Six slow display gears in a wall clock each turn on a fixed pin that also keeps the gear from coming off the front.

- The gear is ABS, with a plain 4 mm bore and a hub 4.8 mm long. It needs 0.2 to 0.6 mm of end play and runs dry.
- The pin is fixed in an aluminium boss 6 mm across and 5.8 mm deep, with a reamed 3 mm through hole. The boss's front face is the datum.
- The gear goes on first; the pin is then fitted from the front.
- Speed is at most 5 rpm; the only load is the gear's own weight and light tooth forces.
- Nothing else stands within 15 mm in front of the boss. The front end is in plain view.
- 120,000 a year.

One headed pin can be bearing, retainer and fixing together. At 120,000 a year it is cold-headed from C260 brass wire, which runs dry against ABS at this speed and looks finished without plating.

The tail is 3.08 mm over its knurl and 5 mm long, a press fit in the 3 mm hole that stops short of the boss's back. The journal is 3.8 mm, 0.2 mm under the gear's bore. Its step against the tail lands on the boss, so the press stops at the same depth every time and the end play does not depend on the operator. The journal is 5.2 mm long, which leaves the 4.8 mm hub 0.4 mm free.

The head is 5.5 mm across and overlaps the bore by 0.75 mm all round. It is 3.3 mm high with a rounded crown.

The part in OpenSCAD (millimetres):

```openscad
// Axle.

$fn = 96;

HUB_H = 4.8;
END_PLAY = 0.4;
AXLE_HEAD = 5.5;
AXLE_HEAD_H = 3.3;
AXLE_D = 3.8;
AXLE_TAIL = 5;
AXLE_HOLE = 3;
PRESS = 0.08;  // the knurled tail in its reamed hole; it is drawn smooth

TAIL_FILLET = 0.4;
HEAD_FILLET = 0.2;
CROWN_FILLET = 1.2;

// z = 0 is the shoulder
under = HUB_H + END_PLAY;
top = under + AXLE_HEAD_H;
tail_r = (AXLE_HOLE + PRESS) / 2;
head_r = AXLE_HEAD / 2;

// quarter arc of radius r about c, counter-clockwise from angle start
function arc(c, r, start) =
    [for (i = [0 : $fn / 4])
        let (a = start + i * 360 / $fn)
        c + r * [cos(a), sin(a)]];

tail = concat(
    [[0, -AXLE_TAIL]],
    arc([tail_r - TAIL_FILLET, -AXLE_TAIL + TAIL_FILLET], TAIL_FILLET, -90),
    [[tail_r, 0]]
);

head = concat(
    arc([head_r - HEAD_FILLET, under + HEAD_FILLET], HEAD_FILLET, -90),
    arc([head_r - CROWN_FILLET, top - CROWN_FILLET], CROWN_FILLET, 0),
    [[0, top]]
);

module body() {
    rotate_extrude()
        polygon(concat(tail, [[AXLE_D / 2, 0], [AXLE_D / 2, under]], head));
}

body();
```
